The robot in a wafer sorter needs a base that ties its column to two steel bearers. Datum: column axis, x across, y to the back, z up from the bearers.

- Bearers: 40 wide, middles at x ±107. Their 6 mm dowels stand 8 proud at (-99, -80) and (99, 70).
- At z 20 it carries the column's back wall (x ±108, y 90 to 110) and the lift drive's two feet (x -102 to 95, y ±32 to ±44).
- A sheet cover encloses x ±108, y -118 to 110, front corners radius 30. The robot is levelled and fixed with it on.
- An 80 x 80 x 25 fan hangs below, axis (0, -81), and draws air down. It is tapped M4 in two opposite corners, at (-35.75, -116.75) and (35.75, -45.25).
- A drawer cut out to x ±114 stops against its front at y -140.
- Robot: 45 kg. The lift drive presses down with 2,000 N at (-78, 0) while the wall pulls up.
- 40 a year.

Levelling and fixing must both work from outside the cover, so the plate reaches past it at front and back. It is 222 x 290 x 20, milled from 6061-T6 and anodised, and laps each bearer by 24.

- Four M8 screws stand at y -128 and 135, clear of the cover. Four M6 jack screws near them set the level first.
- One dowel enters a hole, the other a slot that points at it, so their distance may vary.
- Three M8 screws hold the wall from below. The outer two heads overlap the bearers' edges, so they are sunk 9, which leaves 11 to clamp.
- The lift drive's feet are screwed into blind M5 threads from above.
- The fan's opening is 70 across, within the fan's frame.

The 2,000 N acts 90 in front of the wall: 2,000 x 90/(222 x 20²/6) = 12 MPa over the full width, and still low for this alloy on half of it.

The model, in CadQuery:

```python
"""Robot foot. Here z counts from the floor: the bearers' tops lie at z 150."""

import math
import cadquery as cq

PITCH = {2.5: 0.45, 3: 0.5, 4: 0.7, 5: 0.8, 6: 1, 8: 1.25, 12: 1.75, 16: 2}
CLEARANCE_D = {2.5: 2.9, 3: 3.4, 4: 4.5, 5: 5.5, 6: 6.6, 8: 9}
HEAD_D = {2.5: 4.5, 3: 5.5, 4: 7, 5: 8.5, 6: 10, 8: 13}
DOWEL = (6, 20)
DOWEL_FLOAT = 1.5


def core_d(d):
    return round(d - PITCH[d], 1)


def sink_d(d):
    return HEAD_D[d] + 1


def grid(xs, ys):
    """Every point with one of xs and one of ys."""
    return [(x, y) for x in xs for y in ys]


def about(half, middle=0):
    return middle - half, middle + half


def mid(span):
    return (span[0] + span[1]) / 2


BOND = 0.03
ROBOT_FOOT_Y, ROBOT_FOOT_Z = (-140, 150), (150, 170)
COLUMN_X = 108
SPINE_Y = (90, 110)
ROBOT_SCREW_X = about(99)
ROBOT_SCREWS = grid(ROBOT_SCREW_X, (-128, 135))
ROBOT_DOWELS = list(zip(ROBOT_SCREW_X, (-80, 70)))
JACK_SCREWS = grid(about(102), (-115, 121))  # they level the robot before the foot is screwed down
COLUMN_FAN_AT, COLUMN_FAN_HOLE = (0, -81), 70  # it draws air down through the cover, and blows the drives' dust to the floor
SPINE_FOOT_SCREWS = grid((-85, 0, 85), [mid(SPINE_Y)])
FOOT_GRIP = 11
BRIDGE_Y = about(44)
BRIDGE_LEG = 12
BRIDGE_SCREWS = grid((-92, -5), about(BRIDGE_Y[1] - BRIDGE_LEG / 2))
BRIDGE_SCREW_LENGTH, BRIDGE_GRIP = 25, 15
EXHAUST_HOLES = about(35.75)
COLUMN_FAN_SCREWS = [(COLUMN_FAN_AT[0] + u, COLUMN_FAN_AT[1] + u) for u in EXHAUST_HOLES]
COLUMN_FAN_GRIP = 13

low, high = ROBOT_FOOT_Z
thickness = high - low

foot = (
    cq.Workplane("XY", origin=(0, 0, high))
    .moveTo(0, mid(ROBOT_FOOT_Y))
    .rect(2 * (COLUMN_X + 3), ROBOT_FOOT_Y[1] - ROBOT_FOOT_Y[0])
    .extrude(-thickness)
    .edges("|Z")
    .fillet(8)
)

# Clearance holes through what the screws clamp, counterbored for their heads
foot = (
    foot.pushPoints(ROBOT_SCREWS)
    .cboreHole(CLEARANCE_D[8], sink_d(8), thickness - FOOT_GRIP)
    .pushPoints(COLUMN_FAN_SCREWS)
    .cboreHole(CLEARANCE_D[4], sink_d(4), thickness - COLUMN_FAN_GRIP)
    .pushPoints(SPINE_FOOT_SCREWS)
    .hole(CLEARANCE_D[8])
)
spine_heads = (
    cq.Workplane("XY", origin=(0, 0, low))
    .pushPoints(SPINE_FOOT_SCREWS)
    .circle(sink_d(8) / 2)
    .extrude(thickness - FOOT_GRIP)
)
foot = foot.cut(spine_heads)

foot = foot.pushPoints([COLUMN_FAN_AT]).hole(COLUMN_FAN_HOLE)
foot = foot.pushPoints(JACK_SCREWS).hole(6)

# The slot points at the hole, so that the dowels' distance may vary
first, second = ROBOT_DOWELS
slot_angle = math.degrees(math.atan2(second[1] - first[1], second[0] - first[0]))
slot_d = DOWEL[0] + BOND
foot = foot.pushPoints([first]).hole(DOWEL[0])
foot = (
    foot.pushPoints([second])
    .slot2D(2 * DOWEL_FLOAT + slot_d, slot_d, slot_angle)
    .cutBlind(-thickness)
)

# Tapped holes: the thread runs 1.5 pitches past the screw's tip, the core hole 2 pitches further
thread_depth = BRIDGE_SCREW_LENGTH - BRIDGE_GRIP + 1.5 * PITCH[5]
foot = (
    foot.pushPoints(BRIDGE_SCREWS)
    .hole(5, thread_depth)
    .pushPoints(BRIDGE_SCREWS)
    .hole(core_d(5), thread_depth + 2 * PITCH[5])
)

result = foot
```
